Behind the deck of a wafer aligner stands a higher box with the electrics. Its top, and the step down to the deck, need one removable cover. Build rate: 300 a year.

Heights in mm from the tops of the box's two corner posts, lengths forward from its back face, widths from the middle:
- Each post has an M3 thread in its top, 99.5 to the side and 6.5 forward.
- The side panels' inner faces are 110.5 to each side.
- The back panel ends 0.4 below the post tops.
- The deck's rear edge is 28.4 forward. The deck lies between 20.5 and 22.5 down.
- Below the deck, the box stays open to the front for cables.
- On the right a sensor hood overhangs the front edge, 1.9 up.
- A hand may press on the top between the posts.

Two screws, 199 mm apart, are all that holds this cover, and a flat strip would give way between them. The lip that closes the step to the deck also cures this. Standing on edge, it has a second moment of 1.5 x 26³/12 = 2,200 mm⁴; the flat top alone has 28 x 1.5³/12 = 8 mm⁴.

So the lid is one piece of 1.5 mm 5052-H32, laser-cut, bent once and anodised. The inside radius is 1.5 mm, one thickness, which this alloy takes without cracking. The sheet leaves 0.4 mm under the hood.

The top is 28 mm deep, so the lip stands 0.4 mm behind the deck's edge. It is 26 mm high and ends 2 mm below the deck's underside. The joint is thus covered, and the cables keep their way beneath.

At 220.2 mm long, the lid has 0.4 mm of air to each side panel. Two 3.4 mm holes match the posts.

The part in OpenSCAD (millimetres):

```openscad
// Rear lid. The rear box's top and front lip; the origin is the middle of its top front edge.

$fn = 96;
eps = 0.01;

CLEARANCE_M3 = 3.4;
HALF_W = 112;
BOX_Y = 187;
BACK_Y = 215;
LID_LIP = 26;
SHEET = 1.5;
SEAM = 0.4;
BEND = 2 * SHEET;
INNER_W = HALF_W - SHEET;
BAR = 10;
REAR_POST_X = 99.5;
REAR_POST_Y = BACK_Y - SHEET - BAR / 2;

depth = BACK_Y - BOX_Y;
half = INNER_W - SEAM;

// Points of an arc around c, from angle a to angle b.
function arc(c, r, a, b, steps = $fn / 4) =
    [for (i = [0 : steps]) let (t = a + (b - a) * i / steps) c + r * [cos(t), sin(t)]];

module section() {
    polygon(concat(
        [[0, -LID_LIP]],
        arc([BEND, -BEND], BEND, 180, 90),
        [[depth, 0], [depth, -SHEET]],
        arc([BEND, -BEND], BEND - SHEET, 90, 180),
        [[SHEET, -LID_LIP]]
    ));
}

module screw_holes() {
    for (x = [-REAR_POST_X, REAR_POST_X])
        translate([x, REAR_POST_Y - BOX_Y, -SHEET - eps])
            cylinder(d = CLEARANCE_M3, h = SHEET + 2 * eps);
}

difference() {
    rotate([90, 0, 90])
        linear_extrude(2 * half, center = true)
            section();
    screw_holes();
}
```
